Learners swap the battery of this 75 g quadcopter many times a day, without tools. The cradle hangs under its deck. Datum: centre of the deck's underside, nose toward -x.

- Cell: 41 x 24.2 x 7 mm, 17 g, in a soft pouch that no edge may cut. Some are 6.8 mm thick, and old ones swell to 7.5 mm. Its last 5 mm at the tail are thinner, behind a shoulder 0.75 mm deep at top and bottom.
- The cell slides in from the tail, and its nose comes to rest at x = -21.
- It must stay in through bumps, yet pull out by hand.
- Three screws at (-28.7, ±7) and (24.5, 0) come from below: 1.7 mm thread, head 3.2 mm. Their heads bear at z = -0.9.
- Pairs of 0.7 mm motor leads cross under the deck at x = -8.2 and 13.8, from both sides.
- The floor is at z = -16, and the aircraft lands hard.

20,000 are needed a year.

A pocket that takes a 7.5 mm cell leaves a 6.8 mm one loose, so the cradle needs a spring. ABS lets me mould it in one piece with the rest.

A frame of rails, 1.8 x 2.5 mm, carries two straps that form a pocket of 25 x 7.5 mm. Behind the front strap a leaf 1.1 mm thick slopes down to a rounded pad, set 0.9 mm into a 7 mm cell. I estimate 3 N there, to be tested. The leaf's tip turns up, so the pouch meets a ramp.

The cell's nose seats on a stop braced by a gusset. At the other end a 0.4 mm ridge on the rear strap stands behind its shoulder. It leaves 7.1 mm below the tail rails, so a swollen cell must squeeze past; to be tested.

The straps, the rails, the rear screw eye, the stop, the leaf and the ridge as drawn have sharp edges where the pouch slides or seats. These could cut it, and must be rounded to 0.3 mm before the cradle is made, with the ridge kept 0.4 mm high.

Notches 2.2 mm wide and 0.9 mm deep over the straps pass the leads. The straps hang 4.9 mm off the floor, and a hard landing may use that up.

CAD program (build123d, mm):

```python
"""Battery cradle."""

import functools
import math
from build123d import *

DRAFT = 1
LEAN = math.tan(math.radians(DRAFT))
SCREW_HEAD_D = 3.2
CLEAR_D = 1.9
FRONT_POSTS = [(-28.7, -7), (-28.7, 7)]
REAR_POST = (24.5, 0)
POSTS = [*FRONT_POSTS, REAR_POST]
CELL_X, CELL_L, CELL_W, CELL_T, CELL_TAPE = -21, 41, 24.2, 7, 5
RAIL_H, RAIL_W, CRADLE_WALL = 2.5, 1.8, 1.1
STRAPS, STRAP_W, STRAP_BLEND, STRAP_LEAD = (-8.2, 13.8), 5.2, 1, (0.9, 0.4)
POCKET_W, POCKET_H = CELL_W + 0.8, CELL_T + 0.5  # room for a wide or swollen cell
CRADLE_EYE_D, CRADLE_SEAT = 5.6, 0.9
LEAD_NOTCH = (2.2, 0.9)  # over each strap, where the side is deep
BAR_W, BAR_H = 2, 2.2
LEAF_W, LEAF_T, LEAF_PAD_X, LEAF_PRELOAD, LEAF_TIP = (19, 12), 1.1, 7.8, 0.9, (2.6, 1.4)
LEAF_LAND = 0.9  # the tip's ramp reaches up to the top of a cell that rides in over the catch, and thins to this to clear the deck
CATCH_W, CATCH_H = 14, 0.4  # a ridge on the rear strap, behind the cell's shoulder
STOP_W, STOP_T, STOP_H = 9, 1.2, 5.8  # the cell's nose seats against it; a gusset runs from its middle to the front bar


def both_sides(half):
    """A closed outline from its half at +y."""
    return [*half, *((x, -y) for x, y in reversed(half) if y)]


STRAP_FLOOR = -RAIL_H - POCKET_H
RAIL_Y = POCKET_W / 2 + LEAN * POCKET_H  # inner face of the rails
CRADLE_Y = RAIL_Y + RAIL_W / 2
MOULD_GAP = 0.6  # between a strap and what lies above the cell, seen from above
LEAF_ROOT = STRAPS[0] + STRAP_W / 2 + MOULD_GAP + BAR_W


def strap_outline(grow=0.0):
    """The cell's way through a strap, seen from the front."""
    with BuildSketch() as outline:
        Polygon((-POCKET_W / 2, STRAP_FLOOR - grow), (POCKET_W / 2, STRAP_FLOOR - grow), (RAIL_Y, -RAIL_H), (-RAIL_Y, -RAIL_H), align=None)
        fillet(outline.vertices().group_by(Axis.Y)[0], 0.8)
    return outline.sketch


def strap_side(x):
    """A strap seen from the side, with its blends into the rail."""
    foot, half = STRAP_FLOOR - CRADLE_WALL, STRAP_W / 2
    with BuildSketch() as side:
        Polygon((x - half + 0.15, foot), (x + half - 0.15, foot), (x + half, -RAIL_H), (x - half, -RAIL_H), align=None)
        with Locations((x, -RAIL_H)):
            Rectangle(STRAP_W + 3 * STRAP_BLEND, 1, align=(Align.CENTER, Align.MIN))
        fillet(side.vertices().filter_by(lambda v: abs(v.Y + RAIL_H) < 0.01 and abs(v.X - x) < half + 0.1), STRAP_BLEND)
    return side.sketch


def strap(x):
    """A hoop under the cell; the rear edge of its floor is a lead-in."""
    foot, outer, back = STRAP_FLOOR - CRADLE_WALL, RAIL_Y + RAIL_W, x + STRAP_W / 2
    pocket, side = strap_outline(), strap_side(x)
    with BuildPart() as hoop:
        with BuildSketch(Plane.YZ.offset(x)) as section:
            Polygon((-POCKET_W / 2 - CRADLE_WALL, foot), (POCKET_W / 2 + CRADLE_WALL, foot), (outer, -RAIL_H), (-outer, -RAIL_H), align=None)
            fillet(section.vertices().group_by(Axis.Y)[0], 1.4)
            add(pocket, mode=Mode.SUBTRACT)
        extrude(amount=STRAP_W, both=True)
        with BuildSketch(Plane.XZ):
            add(side)
        extrude(amount=POCKET_W, both=True, mode=Mode.INTERSECT)
        with BuildSketch(Plane.XZ):
            Polygon((back, STRAP_FLOOR - STRAP_LEAD[1]), (back, STRAP_FLOOR + 0.1), (back - STRAP_LEAD[0] * (1 + 0.1 / STRAP_LEAD[1]), STRAP_FLOOR + 0.1), align=None)
        extrude(amount=POCKET_W / 2 - 0.8, both=True, mode=Mode.SUBTRACT)
    return hoop.part


def leaf_line(above):
    """Root, pad and tip of the leaf, so far above its underside."""
    pad = STRAP_FLOOR + CELL_T - LEAF_PRELOAD - 0.1
    return [(LEAF_ROOT, above - BAR_H), (LEAF_PAD_X, pad + above), (LEAF_PAD_X + LEAF_TIP[0], pad + LEAF_TIP[1] + min(above, LEAF_LAND))]


def cell_leaf():
    """Rooted in the bar behind the front strap, it slopes down to a rounded pad, and its tip turns up to let the cell in."""
    under, top = leaf_line(0), leaf_line(LEAF_T)
    with BuildPart() as leaf:
        with BuildSketch(Plane.XZ) as side:
            Polygon((LEAF_ROOT - 0.5, -BAR_H), *under, *top[::-1], (LEAF_ROOT, 0), (LEAF_ROOT - 0.5, 0), align=None)
            fillet(side.vertices().filter_by(lambda v: abs(v.X - LEAF_PAD_X) < 0.01), 2.2)
            fillet(side.vertices().sort_by_distance((*top[0], 0))[0], 0.6)
        extrude(amount=LEAF_W[0], both=True)
        with BuildSketch() as plan:
            Polygon(*both_sides([(LEAF_ROOT - 1, LEAF_W[0] / 2), (under[-1][0], LEAF_W[1] / 2)])[::-1], align=None)
            fillet(plan.vertices().group_by(Axis.X)[-1], 1.5)
        extrude(amount=STRAP_FLOOR, mode=Mode.INTERSECT)
    return leaf.part


def cell_stop():
    nose = FRONT_POSTS[1][0]
    with BuildPart() as stop:
        with BuildSketch(Plane.XY.offset(-RAIL_H)):
            with Locations((CELL_X, 0)):
                Rectangle(STOP_T, STOP_W, align=(Align.MAX, Align.CENTER))
                Rectangle(CELL_X - nose, STOP_T, align=(Align.MAX, Align.CENTER))
        extrude(amount=RAIL_H - STOP_H, taper=DRAFT)
        with BuildSketch(Plane.XZ):
            Polygon((nose, -RAIL_H), (nose, -STOP_H), (CELL_X - STOP_T - 0.5, -STOP_H), align=None)
        extrude(amount=STOP_T, both=True, mode=Mode.SUBTRACT)
    return stop.part


@functools.cache
def make_battery_cradle():
    hoops, leaf, stop = [strap(x) for x in STRAPS], cell_leaf(), cell_stop()
    fore, aft, shoulder = STRAPS[0] - STRAP_W / 2, STRAPS[1] + STRAP_W / 2, CELL_X + CELL_L - CELL_TAPE
    with BuildPart() as cradle:
        with BuildSketch() as frame:
            Polygon(*both_sides([FRONT_POSTS[1], (fore - 3, CRADLE_Y), (aft + 1.4, CRADLE_Y), (REAR_POST[0], 1.5)])[::-1], align=None)
            line = frame.sketch
            offset(amount=RAIL_W / 2)
            offset(line, amount=-RAIL_W / 2, kind=Kind.INTERSECTION, mode=Mode.SUBTRACT)
            with Locations((CELL_X, 0)):
                Rectangle(STOP_T, 2 * (FRONT_POSTS[1][1] + 3), align=(Align.MAX, Align.CENTER))
                Rectangle(CELL_X - FRONT_POSTS[1][0], STOP_T, align=(Align.MAX, Align.CENTER))
            with Locations(*POSTS):
                Circle(CRADLE_EYE_D / 2)
            fillet([v for opening in frame.face().inner_wires() for v in opening.vertices()], CRADLE_WALL / 2)
            fillet(frame.face().outer_wire().vertices().filter_by(lambda v: any(abs(math.dist((v.X, v.Y), p) - CRADLE_EYE_D / 2) < 0.01 for p in POSTS)), RAIL_W)
        extrude(amount=-RAIL_H)
        with Locations((LEAF_ROOT, 0, 0)):
            Box(BAR_W, 2 * CRADLE_Y, BAR_H, align=(Align.MAX, Align.CENTER, Align.MAX))
        add(hoops)
        add(leaf)
        add(stop)
        with BuildSketch(Plane.XZ):  # catch: steep toward the cell, and a ramp from behind
            Polygon((shoulder, STRAP_FLOOR - STRAP_LEAD[1]), (aft - 0.2, STRAP_FLOOR - STRAP_LEAD[1]), (aft - 0.2, STRAP_FLOOR - 0.2), (shoulder + 0.45, STRAP_FLOOR + CATCH_H),
                    (shoulder + 0.35, STRAP_FLOOR + CATCH_H), (shoulder, STRAP_FLOOR), align=None)
        extrude(amount=CATCH_W / 2, both=True)
        with Locations(*(Location((*p, -RAIL_H), (180, 0, 0)) for p in POSTS)):
            CounterBoreHole(CLEAR_D / 2, SCREW_HEAD_D / 2 + 0.15, RAIL_H - CRADLE_SEAT, RAIL_H)
        with BuildSketch(Plane.XZ):  # the motor leads pass under the deck here
            with Locations(*((x, 0) for x in STRAPS)):
                RectangleRounded(LEAD_NOTCH[0], 2 * LEAD_NOTCH[1], 0.5)
        extrude(amount=POCKET_W, both=True, mode=Mode.SUBTRACT)
    return cradle.part


result = make_battery_cradle()
```
